This plate is the foot of a mobile paper feeder that leans out over its host machine; 30 are needed a year, for a dusty indoor floor with room for 700 x 450 mm. Measured from the middle of one short end, with x along the plate and the host toward -y, it takes four castors with wheel and swivel locks and M10 stems 12 mm long at x = 16 and 634, y = ±184, and M8 screws from below for two rails (x = 445 and 555, y = ±176) and two lifting columns (x = 448 and 552, y = ±37 and ±67), plus M6 screws for the lift motors' stands (x = 473 and 527, y = ±52). Everything above it weighs 130 kg when loaded, with its centre at y = -172, or at y = -200 with the full stack tilted fully forward, while the front wheels can trail back to y = -162 or be locked trailing toward the host at y = -206, so the plate must bring the common centre at least 25 mm inside them.

The load's centre lies outside the wheels, so the plate has to be ballast as well as a foot. At 650 x 400 x 20 mm, steel weighs 41 kg. That moves the common centre to 130 x 172 / 171 = 131 mm, which is 31 mm inside the wheels. Aluminium of the same size would leave about 7 mm.

Tilting the full stack fully forward moves the common centre to 130 x 200 / 171 = 152 mm. With the wheels trailing back that is only 10 mm inside them, 15 mm short of the need. So the castors must be locked trailing toward the host before a full stack is tilted forward, which puts the centre 54 mm inside, and the tilt must be set back to its middle before the loaded feeder is wheeled. A label on the machine has to say so.

The outline is laser-cut from S235 plate; the holes are drilled and tapped in a jig. Rails, columns and motor stands get plain through holes, 9 and 6.6 mm, because their screws come from below, where the castors leave room for the heads.

The castor threads are blind: 14.5 mm of thread for a 12 mm stem, with the tap drill at 16.5 mm, so its point stays about 1 mm under the top face. Corners have a 20 mm radius, and the top edge a 4 mm chamfer, since people walk past it.

The model, in build123d:

```python
"""Base plate."""

from build123d import *

PITCH = {3: 0.5, 4: 0.7, 5: 0.8, 6: 1, 8: 1.25, 10: 1.5, 12: 1.75, 9.73: 0.907}  # ISO 261; 9.73 is G1/8
CLEAR = {3: 3.4, 4: 4.5, 5: 5.5, 6: 6.6, 8: 9}  # ISO 273
BASE_L, BASE_W, BASE_T, BASE_R, BASE_BEVEL = 650, 400, 20, 20, 4
CASTOR_H = 70
CASTOR_STEM = 12
CASTOR_DRILL = 16.5  # the tap drill's point stays under the base's top face
DECK = CASTOR_H + BASE_T
CASTOR_IN = 16  # the stems, from the base's edges
CASTORS = [(x, y) for x in (CASTOR_IN, BASE_L - CASTOR_IN) for y in (CASTOR_IN - BASE_W / 2, BASE_W / 2 - CASTOR_IN)]
RAIL_Y = 176
RAIL_BOLTS = [(x, side * RAIL_Y) for side in (-1, 1) for x in (445, 555)]
COLUMN_X, COLUMN_Y = 500, 52
COLUMN_PORTS = [(x, y) for x in (-52, 52) for y in (-15, 15)]
STAND_PORTS = [(-27, 0), (27, 0)]
UP = (0, 0, 1)
DOWN = (0, 0, -1)
HIGH = (Align.CENTER, Align.CENTER, Align.MAX)
CUT = Mode.SUBTRACT


def spot(at, up=UP, right=None):
    """A place whose z points along up, and its x along right."""
    return Location(Plane(origin=at, z_dir=up, x_dir=right))


def point(frame, *at):
    return tuple(round(v, 9) for v in (frame * Pos(*at)).position)


def at_z(z, points):
    return [(x, y, z) for x, y in points]


def on(up, *points):
    """Places for holes, on a face that looks along up."""
    return Locations(*[spot(p, up) for p in points])


def bore(d, depth, lead=0):
    Cylinder(d / 2, depth, align=HIGH, mode=CUT)
    if lead:
        Cone(d / 2, d / 2 + lead, lead, align=HIGH, mode=CUT)


def column_frame(side):
    """The front column is side -1; the rear one is the same, turned round."""
    return Location((COLUMN_X, side * COLUMN_Y, DECK), 90 + 90 * side)


def on_columns(points):
    return [point(column_frame(side), x, y, 0)[:2] for side in (-1, 1) for x, y in points]


with BuildPart() as plate:
    with BuildSketch():
        RectangleRounded(BASE_L, BASE_W, BASE_R, align=(Align.MIN, Align.CENTER))
    extrude(amount=BASE_T)
    chamfer(plate.edges().group_by(Axis.Z)[-1], BASE_BEVEL)
    with on(DOWN, *at_z(0, CASTORS)):
        bore(10, CASTOR_STEM + 2.5)
        bore(10 - PITCH[10], CASTOR_DRILL)
    with on(DOWN, *at_z(0, RAIL_BOLTS + on_columns(COLUMN_PORTS))):
        bore(CLEAR[8], BASE_T)
    with on(DOWN, *at_z(0, on_columns(STAND_PORTS))):
        bore(CLEAR[6], BASE_T)

result = plate.part
```
